Please design the cover for the motor room in a painting robot's turret.

The opening lies on a plane that slopes at 42°. Measure x forward from the robot's turning axis and u up the slope from the lower edge. The rim is about 500 mm long and 448 mm up the slope, straight behind and bulging in front; follow its outline. M6 threads, 14 mm deep, stand at (x, u): (-149, 110), (-149, 250), (-144, 345), (-70, 424), (35, 424), (-70, 20), (70, 20), (232, 20) and (290, 196). A sponge gasket lies on the rim, with a 1.6 mm washer at each screw.

A motor's round end, 109 mm across, at x = 180, rises to 112 mm above the plane at u = 183.

Gasket and inside air push with 2.8 kN in all. Paint must wash off. Fitters remove the cover for service. 300 a year, no steel dies.

A rounded shell with this outline suits a sand casting in A356, painted. Every section above the rim is smaller than the one below, so the pattern's outside draws, and paint finds no ledge on the crown.

The crown stands 140 mm above the rim and is 6 mm thick, which leaves 23 mm over the motor's end. The rim is at least 8 mm wide, to press the gasket, and is the one large face that is milled.

Nine screws share 2.8 kN, about 310 N each. Six stand outside the shell, in notches 22 mm wide that leave ears 12 mm thick, so a straight key reaches them. The two at the upper edge can't: the shell's top is level there, their ears would slope inward, and each notch would hold a pool of paint about 12 mm deep. They go down 14.5 mm wells instead, in bosses 25 mm across that end 30 mm above the rim and stand up to 15 mm above the shell's top. The screws' heads end 18 mm above the rim, which leaves 12 mm for a solvent-proof rubber stopper, 14.9 mm across and 8 mm long, pressed in flush. The bosses' ends slope down to the shell, so paint runs off them.

The ninth, at the bulging front, falls under the shell. It goes down a 14.5 mm well inside a 25 mm post, which is plugged afterwards against paint, and its head bears 12 mm above the rim. A web ties the post to the front wall. Post and web are nearly 130 mm tall, and with parallel sides would tear the sand. They have 1.2° of draft, which widens the post from 25 mm at the rim to 31 mm under the crown, and the web from 6 to 12 mm. A foot on the web at the rim, 22 mm wide and 8 mm high, would reach 8 mm under the sand on each side and lock the pattern in, so the web has none; the rim and the post's end press the gasket without it. Without this screw nothing would hold the front edge between x = 232 below and x = 35 above.

The model, in build123d:

```python
"""Turret hood."""

import math
from functools import cache
from typing import NamedTuple
from build123d import *

SHOULDER_X, SHOULDER_Z = 180, 515
DRAFT, STOCK = 1.2, 3  # sand castings
LEAD_IN = 0.5
PITCH = {3: 0.5, 4: 0.7, 5: 0.8, 6: 1, 8: 1.25, 10: 1.5, 12: 1.75, 14: 2, 16: 2}
TAP_DRILL = {3: 2.5, 4: 3.3, 5: 4.2, 6: 5, 8: 6.8, 10: 8.5, 12: 10.2, 14: 12, 16: 14}
CLEAR = {3: 3.4, 4: 4.5, 5: 5.5, 6: 6.6, 8: 9, 10: 11, 12: 13.5, 14: 15.5}


class Seat(NamedTuple):
    """A milled round face, pocket or bore, from top down to floor; keep is a spigot left standing in it, and lead that spigot's chamfer."""
    d: float
    top: float
    floor: float
    at: tuple = ((0, 0),)
    keep: float = 0
    fit: bool = False
    lead: float = 0


class Holes(NamedTuple):
    """Drilled holes. sink: a counterbore (diameter, depth) or a countersink (diameter, 0)."""
    at: tuple
    top: float
    d: float
    depth: float
    sink: tuple = ()
    ream: bool = False
    blind: bool = False


class Tapped(NamedTuple):
    """Tapped holes: depth is the thread's length, or the wall's if they go through."""
    at: tuple
    top: float
    d: float
    depth: float
    through: bool = False
    fine: float = 0

    @property
    def pitch(self):
        return self.fine or PITCH[self.d]

    @property
    def core(self):
        return self.d - self.fine if self.fine else TAP_DRILL[self.d]


def polar(r, angle):
    return r * math.cos(math.radians(angle)), r * math.sin(math.radians(angle))


def facing(way, x_dir=(1, 0, 0), origin=(0, 0, 0)):
    """The plane from which a piece is machined or mounted: its z points toward the tool."""
    return Plane(origin, x_dir=x_dir, z_dir=way)


TOP, BOTTOM = facing((0, 0, 1)), facing((0, 0, -1))
NEAR = facing((0, -1, 0))
TURRET_NEAR, TURRET_FAR, TURRET_EDGE = 220, 138, 15
TURRET_REAR, TURRET_BOTTOM, TURRET_R = -167, 293, 153
CHIN_X = 208  # where the tangent from the front meets the bottom
TURRET_CORNERS = (70, 94, 70)  # rear top, rear bottom, chin
SEAM_ANGLE, SEAM_Z = 42, 364  # the hood's seam rises from the far wall toward the lower arm
HOOD_WALL, HOOD_RIM, HOOD_EAR = 6, 8, 12
HOOD_ROWS = (  # height over the seam; how far the rear, front, lower and upper edges have drawn in
    (0, 0, 0, 0, 0), (30, 1, 1, 16, 35), (60, 3, 3, 32, 69), (90, 6, 7, 51, 103), (115, 14, 15, 74, 133), (132, 30, 32, 102, 162), (140, 56, 60, 132, 194))
HOOD_SCREWS = (((-149, 110), 180), ((-149, 250), 180), ((-144, 345), 180), ((-70, 20), 270), ((70, 20), 270), ((232, 20), 270))  # place, way out
HOOD_BOSSES, HOOD_BOSS = ((-70, 424), (35, 424)), (25, 30)  # wells at the upper edge, where a notch would hold paint; diameter, and height over the seam
HOOD_WELL = (290, 196)
WELL_D = 14.5
WELL_POST, WELL_WEB = 31, 12  # under the crown; draft narrows them to 25 and 6 at the rim


def drawn(points, plane=Plane.XZ):
    with BuildSketch(plane) as sketch:
        Polygon(*points, align=None)
    return sketch.sketch


def band(bore, d, z0, z1):
    return [(bore / 2, z0), (d / 2, z0), (d / 2, z1), (bore / 2, z1)]


def boss(plane, at, d, z0, z1, taper=0, mode=Mode.ADD):
    """Round bosses, or with Mode.SUBTRACT bores, from z0 to z1 of the plane; taper narrows them toward z1."""
    with BuildSketch(plane.offset(z0)) as sketch:
        with Locations(*at):
            Circle(d / 2)
    extrude(sketch.sketch, z1 - z0, taper=taper, mode=mode)


def pad(plane, at, size, corner, z0, z1, taper=0, turn=0, mode=Mode.ADD):
    """Pads with rounded corners, from z0 to z1 of the plane."""
    with BuildSketch(plane.offset(z0)) as sketch:
        with Locations(*at):
            if corner:
                RectangleRounded(*size, corner, rotation=turn)
            else:
                Rectangle(*size, rotation=turn)
    extrude(sketch.sketch, z1 - z0, taper=taper, mode=mode)


def drill_point(d):
    return d / 2 / math.tan(math.radians(59))


def hollow_of(feature):
    """The half section of what one seat or hole takes away."""
    r, top = feature.d / 2, feature.top
    if isinstance(feature, Seat):
        lead, inner = LEAD_IN * feature.fit, feature.keep / 2
        if inner:
            return [(inner, feature.floor), (r, feature.floor), (r, top), *([(inner - feature.lead, top)] if feature.lead else []), (inner, top - feature.lead)]
        return [(0, feature.floor), (r, feature.floor), *([(r, top - lead)] if lead else []), (r + lead, top), (0, top)]
    end = top - feature.depth
    if isinstance(feature, Tapped):
        if feature.through:
            return band(0, feature.d, end - 0.5, top)
        floor = end - 1.6 * feature.pitch
        return [(0, floor - drill_point(feature.core)), (feature.core / 2, floor), (feature.core / 2, end), (r, end), (r, top), (0, top)]
    bottom = [(0, end - drill_point(feature.d)), (r, end)] if feature.blind else [(0, end - 0.5), (r, end - 0.5)]
    if not feature.sink:
        return [*bottom, (r, top), (0, top)]
    wide, deep = feature.sink[0] / 2, feature.sink[1]
    return [*bottom, *([(r, top - deep), (wide, top - deep)] if deep else [(r, top - wide + r)]), (wide, top), (0, top)]


def machine(*sides):
    """Cuts the seats and holes of each side: (plane, features)."""
    for plane, features in sides:
        for feature in features:
            tool = Solid.revolve(drawn(hollow_of(feature)).face(), 360, Axis.Z)
            add([plane.location * Pos(*at) * tool for at in feature.at], mode=Mode.SUBTRACT)


def flipped(at):
    """The same places, seen from the opposite side."""
    return tuple((x, -y) for x, y in at)


SEAM = facing((0, math.sin(math.radians(SEAM_ANGLE)), math.cos(math.radians(SEAM_ANGLE))), origin=(0, TURRET_FAR, SEAM_Z))  # its y runs down the slope
HOOD_AT = flipped((*(at for at, _ in HOOD_SCREWS), *HOOD_BOSSES, HOOD_WELL))
BOSSES_AT, WELL_AT = HOOD_AT[-3:-1], HOOD_AT[-1]


def turret_outline(inset=0):
    """The side view at the parting, in the plane NEAR."""
    top, r = SHOULDER_Z + TURRET_R, TURRET_R
    on_front = lambda angle: (SHOULDER_X + polar(r, angle)[0], SHOULDER_Z + polar(r, angle)[1])
    corners = ((TURRET_REAR, top), (TURRET_REAR, TURRET_BOTTOM), (CHIN_X, TURRET_BOTTOM))
    chin = Vector(corners[2]) - Vector(SHOULDER_X, SHOULDER_Z)
    leave = math.degrees(math.atan2(chin.Y, chin.X) + math.acos(r / chin.length))
    with BuildSketch() as sketch:
        with BuildLine():
            Polyline(on_front(90), *corners, on_front(leave))
            ThreePointArc(on_front(leave), on_front(20), on_front(90))
        make_face()
        for corner, size in zip(corners, TURRET_CORNERS):
            fillet(sketch.vertices().sort_by_distance((*corner, 0))[0], size)
        if inset:
            offset(amount=-inset)
    return sketch.sketch


def drafted(outline, parting, near, far, near_edge, far_edge, far_draft=DRAFT):
    """An outline in the plane NEAR, drawn both ways from its parting, with rounded edges."""
    face = (NEAR.offset(parting) * outline).face()
    with BuildPart() as part:
        extrude(face, near - parting, dir=(0, -1, 0), taper=DRAFT)
        extrude(face, parting - far, dir=(0, 1, 0), taper=far_draft)
        for end, size in ((0, near_edge), (-1, far_edge)):
            if size:
                fillet(part.faces().sort_by(Axis.Y)[end].edges(), size)
    return part.part


@cache
def turret_block():
    """Tub and hood as one body, before the seam parts them."""
    return drafted(turret_outline(), 0, TURRET_NEAR, -TURRET_FAR, TURRET_EDGE, TURRET_EDGE)


@cache
def seam_outline():
    """The turret's outline on the seam, in the seam's plane."""
    return SEAM.to_local_coords((turret_block() & Face.make_rect(2000, 2000, SEAM)).face()).outer_wire()


def hood_row(height, rear, front, lower, upper):
    box = seam_outline().bounding_box()
    fx, fy = 1 - (rear + front) / box.size.X, 1 - (lower + upper) / box.size.Y
    return seam_outline().transform_geometry(Matrix([[fx, 0, 0, box.min.X * (1 - fx) + rear], [0, fy, 0, box.min.Y * (1 - fy) + upper], [0, 0, 1, height]]))


def notches(screws, width):
    """Slots that open outward from each screw of a hood."""
    with BuildSketch() as slots:
        for (x, y), way in screws:
            out = polar(25, -way)
            with Locations((x + out[0], -y + out[1])):
                SlotCenterToCenter(50, width, rotation=-way)
    return slots.sketch


def scallops(screws, width, z0, z1):
    """Cuts the notches from z0 up, with draft."""
    for face in notches(screws, width).faces():
        extrude(Pos(0, 0, z0) * face, z1 - z0, dir=(0, 0, 1), taper=-2, mode=Mode.SUBTRACT)


@cache
def hood_outside():
    with BuildPart() as part:
        add(Solid.make_loft([hood_row(*row) for row in HOOD_ROWS]))
        scallops(HOOD_SCREWS, 22, HOOD_EAR + 2, HOOD_ROWS[-1][0] + 5)
        boss(TOP, BOSSES_AT, HOOD_BOSS[0], 5, HOOD_BOSS[1], DRAFT)
    return part.part


@cache
def hood_room():
    w = HOOD_WALL
    rows = [(-STOCK - 1, HOOD_RIM, HOOD_RIM, HOOD_RIM + 1, HOOD_RIM + 3)]
    rows += [(h - w * k / 6, rear + w + 1, front + w + 1, lower + w * (1.4 - k / 5), upper + w * (1.6 - k / 4)) for k, (h, rear, front, lower, upper) in enumerate(HOOD_ROWS) if k]
    with BuildPart() as part:
        add(Solid.make_loft([hood_row(*row) for row in rows]))
        scallops(HOOD_SCREWS, 22 + 2 * w, -STOCK - 2, HOOD_ROWS[-1][0] + 5)
        # The posts round the three wells, and the web that ties the front one to its wall, narrow from the crown down, so that the pattern draws
        boss(BOTTOM, flipped((*BOSSES_AT, WELL_AT)), WELL_POST, -HOOD_ROWS[-1][0], STOCK + 2, DRAFT, Mode.SUBTRACT)
        pad(BOTTOM, [(HOOD_WELL[0] + 25, HOOD_WELL[1])], (50, WELL_WEB), 0, -HOOD_ROWS[-1][0], STOCK + 2, DRAFT, mode=Mode.SUBTRACT)
    return part.part


HOOD_SIDES = ((TOP, [Seat(WELL_D, HOOD_EAR + 2, HOOD_EAR, HOOD_AT[:-3]), Seat(WELL_D, HOOD_BOSS[1], HOOD_EAR, BOSSES_AT), Seat(WELL_D, HOOD_ROWS[-1][0], HOOD_EAR, (WELL_AT,))]), (BOTTOM, [Holes(flipped(HOOD_AT), 0, CLEAR[6], HOOD_EAR)]))

with BuildPart() as part:
    add(hood_outside())
    add(hood_room(), mode=Mode.SUBTRACT)
    machine(*HOOD_SIDES)

result = part.part
```
